- Job: takes torque from a stepper motor's shaft to the floating disc of an Oldham coupling, which drives a gripper's lead screw.
- Datum: motor face, z up along the shaft.
- Shaft: 4.98 mm diameter, ends at z 7; a flat 2 mm from the axis runs from z 3 to the end.
- Motor pilot below: 22 mm across, top at z 2, stands still.
- Disc above: underside at z 7.5, 11 mm across with a 5.6 mm hole; a tenon 2.97 wide and 1.6 high points down and must slide sideways.
- Room: a bore 20 mm across.
- Torque: 0.22 N m at peak, both ways, up to 2,400 rpm.
- It must come off the shaft again.
- Quantity: 500 a year.

The hub has 5.5 mm of height between the fixed pilot and the disc. A length of 5 mm leaves 0.4 mm below and 0.1 mm above. It is turned from free-cutting steel to 12 mm diameter and reamed to 5 mm for the shaft, then blackened.

A slot 3 mm wide and 1.7 mm deep crosses the top, so the tenon has 0.03 mm of side play and doesn't touch the floor. At 0.22 N m each half of the tenon carries 220 / (2 × 3.8) = 29 N on about 3.8 mm², or 8 N/mm², which a plastic disc can stand.

One M3 set screw at mid-height bears on the shaft's flat. Its hole reaches higher than the slot's floor, so it is drilled square to the slot and the two never meet. The 3.5 mm wall holds a 4 mm screw flush with the outside when it rests on the flat.

The model, in CadQuery:

```python
"""Coupling hub. Its underside lies on z = 0, which is 2.4 mm above the motor's face."""

import cadquery as cq

LEAD_IN = 0.3  # chamfer at the bore's lower end
MOTOR_SHAFT = 5
COUPLING_D = 12
COUPLING_HUB_L = 5
DISC_FLOAT = 0.1
TENON_W = 3
TENON_H = 1.6

hub = (
    cq.Workplane("XY")
    .circle(COUPLING_D / 2)
    .circle(MOTOR_SHAFT / 2)
    .extrude(COUPLING_HUB_L)
    .faces("<Z")
    .edges(cq.selectors.RadiusNthSelector(0))
    .chamfer(LEAD_IN)
)
hub = hub.cut(
    cq.Workplane("XY", origin=(0, 0, COUPLING_HUB_L))
    .rect(2 * COUPLING_D, TENON_W)
    .extrude(-(TENON_H + DISC_FLOAT))
)
hub = hub.cut(
    cq.Workplane("XZ", origin=(0, 0, COUPLING_HUB_L / 2))
    .circle(3 / 2)
    .extrude(COUPLING_D)
)

result = hub
```
